Please design the pin that joins a hydraulic rod's fork to the drive link of a toggle clamp. Measure everything from the fork's middle plane.

The fork is 45 mm wide overall, with a 24.2 mm slot. Both ears are bored 25 H7 in line. The link's tongue carries a bronze bush, 25.03 mm bore and 24 mm long, which swings 52° on the pin every stroke. One ear has an M6 tapped hole that meets the bore squarely, 17.25 mm from the middle.

For part of the stroke the fork runs inside a fixed 60 mm bore, whose axis crosses the pin's at the middle plane.

The link loads the pin with up to 58 kN, just before the clamp locks. It works in oil mist beside a hot die. Fitters must be able to push it out by hand. We need 90 a year.

The pin stands still in the ears and the bush turns on it, so it needs a hard, smooth surface and a sliding fit. I turn it from 42CrMo4, harden it through and grind it to 24.97 mm, which leaves 0.03 mm in the ears for pushing it out by hand.

At 58 kN the two shear planes see 59 N/mm². With the load spread over the bush, bending reaches about 215 N/mm², which hardened 42CrMo4 carries well.

The length is 44.5 mm, 0.25 mm short of each ear face. A set screw in the ear's M6 hole bears on a flat 1 mm deep, centred 17.25 mm from the middle. The flat is 7.5 mm long for the 6 mm screw, so the pin can shift 0.75 mm. It then stands out 0.5 mm at most and still clears the 60 mm bore. A flat also keeps any burr from the screw below the ground surface, so the pin still slides out. Both ends have 1 mm chamfers to enter the bores.

CAD program (CadQuery, mm):

```python
"""Clevis pin."""

import cadquery as cq

TONGUE_W = 24
DRIVE_PIN = 25
PIN_PLAY = 0.03
PIN_FLAT = 1
PIN_FLAT_W = 7.5
CLEVIS_FLATS = 45
EAR_Z = (CLEVIS_FLATS + TONGUE_W) / 4


def plain_pin(d, length):
    return (
        cq.Workplane("XY")
        .circle(d / 2)
        .extrude(length / 2, both=True)
        .edges("%CIRCLE")
        .chamfer(1)
    )


d = DRIVE_PIN
length = CLEVIS_FLATS - 0.5
flat_z = EAR_Z

r = (d - PIN_PLAY) / 2
flat = cq.Workplane("XY", origin=(r - PIN_FLAT, 0, flat_z)).box(
    2 * PIN_FLAT, 2 * r, PIN_FLAT_W, centered=(False, True, True)
)

result = plain_pin(2 * r, length).cut(flat)
```
